- Job: the load-bearing foot of a 57 kg dancing robot, below a two-axis ankle. 200 a year.
- Datum: the ankle centre; y back, z up.
- Ankle block: 31.8 mm long fore and aft, with a 1 mm washer on each end. An 8 mm pin along y passes through it; the foot rolls ±25° on this pin, in bushes of 10 mm outside diameter.
- Two rod-end balls, bore 8 mm, at x = ±20, y = 39, z = −9. Their inner faces are 20 mm apart. At the drives' peak torque each rod pushes or pulls about 1.5 kN.
- Below: a 5 mm rubber sole, 220 × 88 mm, whose underside is at z = −65 and whose toe is at y = −155.
- A thin cover closes the top of the foot, up to 24 mm above the sole.
- Worst ground load: the whole robot on its toes, 559 N at y = −155, about double on landing.
- Indoors, in full view; it should shine.

The foot is a long lever under a narrow ankle, so stiffness goes where the bending is. I mill it in one piece from 7075 plate, then polish and chrome it.

A 6 mm plate follows the sole 6 mm inside its edge, which leaves room for the cover's wall. Two lugs, 8 mm thick and 34 mm apart, hold the roll pin's bushes and leave 0.1 mm beside each washer. A 20 mm wide heel bar takes one bolt through both balls.

At the instep, 559 N × 117 mm gives 65 N m. The bare plate, 52 × 6 mm there, would see about 208 MPa. Two ribs, 7 mm wide and rising 10 mm above the plate, bring the forefoot below 90 MPa, or 180 MPa on landing. They taper out towards the toes and stay under the cover.

The instep bar rises through the cover as the bright part that the audience sees. The cover's four screws enter from below, with their heads sunk.

The model, in build123d:

```python
"""Foot frame."""

import math
from build123d import *

def both(half):
    """The corners of a symmetric outline from those of its one half."""
    return [*half, *((-u, *rest) for u, *rest in reversed(half) if u)]


CLEARANCE = {2: 2.4, 3: 3.4, 4: 4.5, 5: 5.5, 6: 6.6}
COUNTERBORE = {2: 4.4, 3: 6.2, 4: 8, 5: 9.5, 6: 11}
LEAD_IN = 0.5
ANKLE = 65
DOT = (4.5, 2)
BALL_SCREW = 8
HEEL_BAR = (10, 39, -9)  # half its length, behind and below the ankle
ROLL_PIN = 8
BUSH_WALL = 1
SOLE, FOOT_PLATE, FOOT_GAP, LUG_THICK = 5, 6, 17, 8
FOOTPRINT = [(0, -121, 34), (3, -90, 41), (98, -12, -70), (0, 34, 31)]
FOOT_SCREWS = both([(27, -106), (18, 32)])  # under toes and heel, where the plate hardly bends
FOOT_RIB = (7, 16, -136, 5)  # two run from the instep to the toes: width, height at the root, end, fillet
INSTEP, INSTEP_TOP = (21, -38, -27), -31  # the bright bar across the foot: half its width, its front and its back
INSTEP_DOTS = both([(15, -32.5)])


def belt(*circles):
    """The face inside a belt laid anticlockwise round circles (u, v, r). A negative radius presses in from outside."""
    runs = []
    for (u, v, r), (u2, v2, r2) in zip(circles, [*circles[1:], circles[0]]):
        angle = math.atan2(v2 - v, u2 - u) - math.acos(max(-1, min(1, (r - r2) / math.hypot(u2 - u, v2 - v))))
        out = Vector(math.cos(angle), math.sin(angle))
        runs.append((Vector(u, v) + out * r, Vector(u2, v2) + out * r2, Vector(-out.Y, out.X)))
    edges = []
    for (start, end, way), (onward, _, _) in zip(runs, runs[1:] + runs[:1]):
        edges += [Edge.make_line(start, end)] if (end - start).length > 1e-5 else []
        edges += [Edge.make_tangent_arc(end, way, onward)] if (onward - end).length > 1e-5 else []
    return Face(Wire(edges))


def outline(corners):
    """A polygon of corners (u, v) or (u, v, radius)."""
    if sum(a[0] * b[1] - a[1] * b[0] for a, b in zip(corners, corners[1:] + corners[:1])) < 0:
        corners = corners[::-1]
    circles = []
    for before, (u, v, *radius), after in zip(corners[-1:] + corners[:-1], corners, corners[1:] + corners[:1]):
        back, onward = ((Vector(*p[:2]) - Vector(u, v)).normalized() for p in (before, after))
        r = radius[0] if radius else 0
        centre = Vector(u, v) + (back + onward) * (r / abs(back.cross(onward).Z) if r else 0)
        circles.append((centre.X, centre.Y, math.copysign(r, onward.cross(back).Z)))
    return belt(*(c for c, onward in zip(circles, circles[1:] + circles[:1]) if math.dist(c, onward) > 1e-6))


def panel(u0, u1, v0, v1, radius=0):
    return outline([(u0, v0, radius), (u1, v0, radius), (u1, v1, radius), (u0, v1, radius)])


def disc(d, u=0, v=0):
    return Face(Wire.make_circle(d / 2, Plane((u, v, 0))))


def discs(d, spots):
    return Sketch([disc(d, *spot) for spot in spots])


def along(plane, sketch, start, end, mode=Mode.ADD, rims=(0, 0)):
    """Extrudes a sketch between two heights over a plane. rims rounds the edges at its start and its end."""
    solid = extrude(plane.offset(start) * sketch, abs(end - start), dir=plane.z_dir * math.copysign(1, end - start), mode=Mode.PRIVATE)
    for radius, height in zip(rims, (start, end)):
        if radius:
            solid = solid.fillet(radius, [e for e in solid.edges() if all(abs((e @ t - plane.origin).dot(plane.z_dir) - height) < 1e-4 for t in (0, 0.5, 1))])
    return solid if mode == Mode.PRIVATE else add(solid, mode=mode)


def along_x(sketch, start, end, mode=Mode.ADD, rims=(0, 0)):
    return along(Plane.YZ, sketch, start, end, mode, rims)


def along_y(sketch, start, end, mode=Mode.ADD, rims=(0, 0)):
    return along(Plane.XZ, sketch, -start, -end, mode, rims)


def along_z(sketch, start, end, mode=Mode.ADD, rims=(0, 0)):
    return along(Plane.XY, sketch, start, end, mode, rims)


def turned(profile, plane=Plane.XY, mode=Mode.ADD):
    """Revolves corners (r, z) about a plane's normal."""
    revolve(plane * (Plane.XZ * outline(profile)), Axis(plane.origin, plane.z_dir), mode=mode)


def bore(plane, d, depth):
    """A round seat under a face, with its lead-in."""
    turned([(0, 0), (d / 2 + LEAD_IN, 0), (d / 2, -LEAD_IN), (d / 2, -depth), (0, -depth)], plane, Mode.SUBTRACT)


def screw_holes(plane, size, spots, grip, room=0):
    """Clearance holes over the face that is screwed down, counterbored from grip up to room."""
    along(plane, discs(CLEARANCE[size], spots), 0, grip, Mode.SUBTRACT)
    if room:
        along(plane, discs(COUNTERBORE[size], spots), grip, room, Mode.SUBTRACT)


def behind(plane):
    return Plane(plane.origin, plane.x_dir, -plane.z_dir)


def front(y):
    """The plane at y that looks forward, with x and z as its coordinates."""
    return Plane.XZ.offset(-y)


def footprint(less=0):
    half = [(u, v, r - less) for u, v, r in FOOTPRINT]
    return belt(*half, *((-u, v, r) for u, v, r in half[-2:0:-1]))


base, lug = SOLE - ANKLE, FOOT_GAP
(half, heel, below), (wide, toe, rear), (rib, high, end, blend) = HEEL_BAR, INSTEP, FOOT_RIB
deck, outside = base + FOOT_PLATE, lug + LUG_THICK
with BuildPart() as foot:
    along_x(outline([(-lug, deck + 14, 8.5), (-lug, 12), (-outside, 12), (-outside, INSTEP_TOP, 8.5), (-outside - 10, INSTEP_TOP), (-outside - 10, base),
                     (heel + 10, base), (heel + 10, deck), (heel + 2, deck, 8.5), (outside + 7, -27, 9), (heel + 8, below - 7, 7), (heel + 8, below + 8.5, 7),
                     (heel - 7, below + 8.5, 5), (heel - 7, below, 3.4), (outside, below, 3.4), (outside, 12), (lug, 12), (lug, deck + 14, 8.5)]), -half, half)
    along_y(belt((0, 0, half), (0, -100, half)), -60, 60, Mode.INTERSECT)
    along_z(footprint(6), base, deck)
    along_z(outline(both([(wide, toe), (wide, rear, 2), (half, rear, 8.5), (half, rear + 9)])), deck, INSTEP_TOP)
    along_x(outline([(end, deck), (toe, base + high, blend), (toe, INSTEP_TOP), (toe + 1, INSTEP_TOP), (toe + 1, deck)]), -wide, wide)
    along_z(panel(rib - wide, wide - rib, end - 20, toe, 8.5), deck, 0, Mode.SUBTRACT)
    along_z(discs(DOT[0], INSTEP_DOTS), INSTEP_TOP, INSTEP_TOP - DOT[1], Mode.SUBTRACT)
    bore(front(-outside), ROLL_PIN + 2 * BUSH_WALL, 2 * outside)
    along_x(disc(BALL_SCREW + 0.1, heel, below), -half, half, Mode.SUBTRACT)
    screw_holes(behind(Plane.XY.offset(deck)), 3, [(u, -v) for u, v in FOOT_SCREWS], 3, FOOT_PLATE)

result = foot.part
```
